Rain must not reach the circuit board in our mower's charging station. Design its cover, 1,500 a year.

The origin is on the flat deck, under the middle of the board. x points to the charging post, whose face stands at 66 mm. The board is 68 mm along x and 58 mm wide, and lies 8 mm above the deck. Its plugs and looped leads reach 52 mm. Two of the leads go down to the post through a hole in the deck at x 44, whose grommet is 15.6 mm across; the cover must keep that dry too.

Two leads, 5 and 4 mm thick, leave on the +y side at x -18 through a rubber grommet, 16.8 mm wide and 11.4 mm high when free, which the cover must squeeze on to the deck. Inside, a clip 11 mm high holds them, screwed to the deck at x -8.5, y 55. Fixing points in the deck are at x 11, y ±56, for 4.2 mm screws with 8 mm heads.

The deck is 136 mm wide as far as x -33; from there it narrows from 92 mm to 60 mm, and ends at x -51. It will get a 4 mm lip that follows the inside of your rim. An installer opens the cover once or twice in its life, with a screwdriver from above.

The cover has to shed rain and come off from above, so it is a deep cap with no opening in its top. I mould it in ASA for sunlight, with 2.5 mm walls; on the slanting facets they run from 2.2 mm at the cheeks' roofs to 3.5 mm at the front corners.

A central body, 94 mm wide at the foot and 109 mm long, covers board and leads. It rises to 110 mm, well above what the leads ask. Lower cheeks widen the foot to 136 mm, to reach the two screws and the grommet.

Each screw stands in a channel 15.5 mm wide at its floor, which widens by 2 degrees a side as it rises, open upward and outward, so a screwdriver reaches it straight down and water runs off. The channel's floor is 3 mm thick, with a 4.8 mm hole. The screws stay outside the dry room.

A notch 16 mm wide and 11 mm high in the +y cheek presses on the grommet. All walls lean inward as they rise, so the cap leaves a simple two-part mould, parted at its lower edge. Its outer edges are rounded by 2 mm.

The part in CadQuery (millimetres):

```python
"""Terminal cover.

Axes point as in the brief, but the origin is the whole product's: the brief's origin lies at x -860, z 92.
"""

import cadquery as cq

WALL = 3
THIN_WALL = 2.5
THIN_CORNER_R = THIN_WALL / 2
ROOT_R = 0.8
CLEAR = {2.9: 3.4, 3: 3.4, 3.5: 4, 4: 4.5, 4.2: 4.8, 5: 5.5, 6: 6.6}
COVER_SEAM_Z = 92
COVER_ROWS = [(92, -911, -802, 47, 17), (152, -905, -808, 41, 16), (172, -893, -810, 39, 4), (192, -879, -812, 37, 3), (202, -872, -824, 36, 2)]  # z, front, back, half width, corner
CHEEK_ROWS = [(92, -893, -803, 68, 5), (124, -889, -806, 65, 5), (138, -884, -810, 38, 3)]
COVER_EDGE_R = 2
COVER_SCREW_X, COVER_SCREW_Y, CHANNEL_W, CHANNEL_Y = -849, 56, 23, 38.5
NOTCH_AT = -878
NOTCH = (16, 11)


def both_sides(half):
    """A whole outline from its half on the +y side."""
    return [*half, *((x, -y) for x, y in reversed(half))]


def seams(part, one, other):
    """The edges of the part, above its rim, along which the skins of two bodies cross."""
    skins = [cq.Compound.makeCompound(body.faces().vals()) for body in (one, other)]

    def on_both(edge):
        middle = edge.positionAt(0.5)
        if middle.z <= COVER_SEAM_Z + 1:
            return False
        point = cq.Vertex.makeVertex(*middle.toTuple())
        return all(skin.distance(point) < 0.01 for skin in skins)

    return part.edges().filter(on_both)


def faceted(rows, inset=0):
    """A body with flat facets through rows (z, front, back, half width, corner)."""
    levels = []
    for k, (z, front, back, half, corner) in enumerate(rows):
        points = both_sides([(back - inset, half - inset - 2), (back - inset - 2, half - inset), (front + inset + corner, half - inset), (front + inset, half - inset - corner)])
        level = z - inset * (k == len(rows) - 1) - 0.45 * inset * (0 < k < len(rows) - 1)
        levels.append(cq.Wire.makePolygon([cq.Vector(x, y, level) for x, y in points], close=True))
    return cq.Workplane(obj=cq.Solid.makeLoft(levels, True).clean())


def blended(rows, inset=0):
    return faceted(rows, inset).edges("not <Z").fillet(THIN_CORNER_R if inset else COVER_EDGE_R)


def screw_channels(grow=0):
    floor, length = COVER_SEAM_Z + (WALL if not grow else 0), 60
    top = COVER_ROWS[-1][0]
    profile = cq.Sketch().rect(CHANNEL_W + 2 * grow, length).vertices().fillet(CHANNEL_W / 2 - 0.5 + grow)
    return (
        cq.Workplane("XY")
        .placeSketch(profile)
        .extrude(top - floor, taper=2)
        .mirror("XY")
        .translate((COVER_SCREW_X, CHANNEL_Y - grow + length / 2, top))
        .mirror("XZ", union=True)
    )


def cover_notch():
    """The way out for the supply lead and the boundary wire"""
    return (
        cq.Workplane("XY", origin=(NOTCH_AT, CHEEK_ROWS[0][3], COVER_SEAM_Z))
        .rect(NOTCH[0], 14)
        .extrude(NOTCH[1], taper=3)
    )


def cover_room():
    channels = screw_channels(THIN_WALL)
    body = blended(CHEEK_ROWS, THIN_WALL)
    cheeks = seams(body.cut(channels), body, channels).fillet(THIN_CORNER_R)
    return blended(COVER_ROWS, THIN_WALL).cut(channels).union(cheeks)


body = blended(COVER_ROWS)
cheeks = blended(CHEEK_ROWS)
cover = seams(body.union(cheeks), body, cheeks).fillet(ROOT_R)

cover = cover.cut(screw_channels())
cover = (
    cover.edges()
    .filter(lambda e: abs(e.Center().z - COVER_SEAM_Z - WALL) < 0.01 and abs(e.Center().y) < CHEEK_ROWS[1][3])
    .fillet(ROOT_R)
)

cover = cover.cut(cover_room())

screw_holes = (
    cq.Workplane("XY", origin=(0, 0, COVER_SEAM_Z))
    .pushPoints([(COVER_SCREW_X, side * COVER_SCREW_Y) for side in (-1, 1)])
    .circle(CLEAR[4.2] / 2)
    .extrude(WALL + 1)
)
cover = cover.cut(screw_holes).cut(cover_notch())

result = cover
```
